- Clamps a small belt pulley and the bearing rings below it onto the fixed post of a robot arm's elbow.
- Post: male thread M8 x 0.75, ending 3.5 mm above the pulley's seat for this part.
- That seat is the floor of a round recess in the aluminium pulley, 14 mm across and 2.6 mm deep. In its middle is a 10 mm bore with a 0.3 mm chamfer and a 3 mm keyway.
- A suction fitting turns above the post. Nothing may stand more than 4.5 mm above the seat.
- Clamping force about 1 kN. A key takes the pulley's torque. Thread locker is allowed.
- It has to be tightened and undone from straight above.
- 200 a year, in clean, dry air.

A 14 mm recess leaves no room for a socket round a hexagon, so I make a round nut, 13 mm across, with 0.5 mm of clearance all round. Two half-round notches in its rim, 2 mm wide and 1.3 mm deep, take a pin socket from above. They leave 1.5 mm of metal outside the thread. The socket's pins are ground flat on the outside, to 13.8 mm across: whole 2 mm pins would reach 15 mm and hit the wall of the recess.

It is 3 mm thick. That is four turns of the 0.75 mm pitch, and it leaves half a millimetre of post showing and the fitting clear.

The nut bears on the pulley between 10.6 and 12.4 mm, about 30 mm² without the keyway. At 1 kN that is 33 MPa, which the aluminium stands without a washer.

I turn and tap it from 303 bar and notch it on the mill. Thread locker holds it, so it needs no tab washer, for which the recess has no height.

CAD program (build123d, mm):

```python
"""Elbow locknut."""

import math
from collections import namedtuple
from build123d import *

Turned = namedtuple("Turned", "start outside inside")  # steps (diameter, up to z) from z = start


def polar(radius, angle, centre=(0, 0)):
    return (centre[0] + radius * math.cos(math.radians(angle)), centre[1] + radius * math.sin(math.radians(angle)))


def ring(diameter, count, start=0, centre=(0, 0)):
    return [polar(diameter / 2, start + 360 * k / count, centre) for k in range(count)]


LEAD_IN = 0.3
NOTCH_D = 2
NOTCH_DEEP = 1.3
ELBOW_NUT_T = 3
ELBOW_THREAD = (8, 0.75, 56, 61.5)
ELBOW_LOCKNUT = Turned(0, [(13, ELBOW_NUT_T)], [(ELBOW_THREAD[0], ELBOW_NUT_T)])
DOWN = (Align.CENTER, Align.CENTER, Align.MAX)


def level(points, z):
    return [Pos(x, y, z) for x, y in points]


def bore(places, diameter, depth):
    with Locations(*places):
        Cylinder(diameter / 2, depth, align=DOWN, mode=Mode.SUBTRACT)


def flank(start, steps, way):
    """(radius, z) along the outside (way 1) or the bore (-1), with a lead-in on each corner that stands out, except in bores of 9 mm or less."""
    points, low = [], start
    for k, (diameter, high) in enumerate(steps):
        r = diameter / 2
        drop = [way * (diameter - steps[j][0]) / 2 if 0 <= j < len(steps) else 1 for j in (k - 1, k + 1)]
        first, last = [LEAD_IN if d > 2 * LEAD_IN and diameter > 9 * (way < 0) else 0 for d in drop]
        points += [(r - way * first, low), (r, low + first)] if first else [(r, low)]
        points += [(r, high - last), (r - way * last, high)] if last else [(r, high)]
        low = high
    return points


def half_section(shape):
    with BuildSketch(Plane.XZ) as sketch:
        Polygon(*flank(shape.start, shape.outside, 1), *flank(shape.start, shape.inside, -1)[::-1], align=None)
    return sketch.sketch


shape = ELBOW_LOCKNUT

(outside, thick), = shape.outside
with BuildPart() as nut:
    revolve(half_section(shape), Axis.Z)
    bore(level(ring(outside, 2), thick), NOTCH_D, NOTCH_DEEP)  # for a pin socket

result = nut.part
```
